Design the arm that moves both track rods of a small four-wheeled robot. Its origin is the vertical steering shaft's axis; the arm points rearward and swings 26.5 degrees each way.

The shaft ends above it in a flange 60 mm across with a 19.9 mm pilot, 6 mm high, and four M8 threads on a 44 mm circle. The two rods' ball joints sit on top of the arm, 115 mm behind the axis and 15 mm to each side, with the balls' centres 12 mm above it. At the stops the line of one rod passes only 84 mm from the axis, and that rod may carry the whole load. Their M8 studs reach 20 mm down from the seat and take nuts 9.2 mm high.

If the control fails, the arm itself must run against fixed stops at 28 degrees. Each stop's inner edge is 62 mm to the side, 55 mm behind the axis.

A slip clutch limits the shaft to 200 N m, in either direction and often suddenly. Play at the flange would show as wandering wheels. The arm works in spray. One per robot, 50 a year.

The arm swings in one plane, and a flat plate does it: 8 mm S235, laser cut and powder coated. With the nuts' 9.2 mm it uses 17.2 of the studs' 20 mm.

The plate is 64 mm wide round the shaft and narrows only to 54 mm at the tip. Across two of the screw holes 200 N m gives about 49 MPa in the plane of the plate. The rods also pull 16 mm above the plate's middle: 200 N m / 84 mm = 2.4 kN, or 38 N m out of plane. Taken wholly as bending over the 45 mm of width that the holes leave, that adds about 80 MPa. The sum, about 130 MPa, stays well under the 235 MPa at which S235 yields. The flanks are straight, and at 28 degrees they meet the stops' edges. The ball studs' holes are 8.1 mm, with about 8 mm of metal round them.

Screws in 9 mm holes could slip under sudden reversals. Two 8 mm dowels on the 44 mm circle therefore take the torque: 200 N m / 44 mm = 4.5 kN each, or 90 MPa in shear. Their holes are reamed with the arm screwed to its own shaft, then eased in the arm to 8.02 mm. The two are numbered as a pair. The 20 mm centre hole fits the pilot, but only bare: about 0.08 mm of powder a side would close it to 19.84 mm, and the ball studs' holes to 7.94 mm. Powder would also creep under the screws and let the flange work loose. All holes, and the faces under flange, screw heads, ball joints and nuts, are therefore masked for coating. Spray would rust the steel left bare, so the edges of these joints and the open end of the centre hole are waxed once the arm is fitted.

The part in build123d (millimetres):

```python
"""Steering arm. Screwed and dowelled to the steering shaft's flange. The dowels alone bear the clutch's 200 N m with 90 MPa in shear, and 520 N m with 235."""

import math
from build123d import *

ARM_REACH = 115
ARM_SPREAD = 15
ARM_T, ARM_HUB_D, ARM_EYE_R, ROD_HOLE = 8, 64, 12, 8.1
CLEAR = {3: 3.4, 4: 4.5, 5: 5.5, 6: 6.6, 8: 9}  # clearance holes
KING_CIRCLE = 44
KING_PILOT = (20, 6)
DOWEL_D = 8
DOWEL_SLIP = DOWEL_D + 0.02
DOWELS = [(KING_CIRCLE / 2, 0), (-KING_CIRCLE / 2, 0)]
Z = Vector(0, 0, 1)
SIDES = (1, -1)  # left, right


def circle_of_four(d, start=45):
    return [(d / 2 * math.cos(math.radians(start + 90 * k)), d / 2 * math.sin(math.radians(start + 90 * k))) for k in range(4)]


def pivot_holes():
    """The pilot, screw and dowel holes that take the steering shaft's flange."""
    with BuildSketch() as holes:
        Circle(KING_PILOT[0] / 2)
        with Locations(*circle_of_four(KING_CIRCLE)):
            Circle(CLEAR[8] / 2)
        with Locations(*DOWELS):
            Circle(DOWEL_SLIP / 2)
    return holes.sketch


r, wide = ARM_HUB_D / 2, ARM_SPREAD + ARM_EYE_R
with BuildPart() as arm:
    with BuildSketch():
        with BuildLine():
            FilletPolyline((0, r), (-ARM_REACH - ARM_EYE_R, wide), (-ARM_REACH - ARM_EYE_R, -wide), (0, -r), radius=ARM_EYE_R - 1)
            ThreePointArc((0, -r), (r, 0), (0, r))
        make_face()
        add(pivot_holes(), mode=Mode.SUBTRACT)
        with Locations(*[(-ARM_REACH, s * ARM_SPREAD) for s in SIDES]):
            Circle(ROD_HOLE / 2, mode=Mode.SUBTRACT)
    extrude(amount=ARM_T, dir=Z)

result = arm.part
```
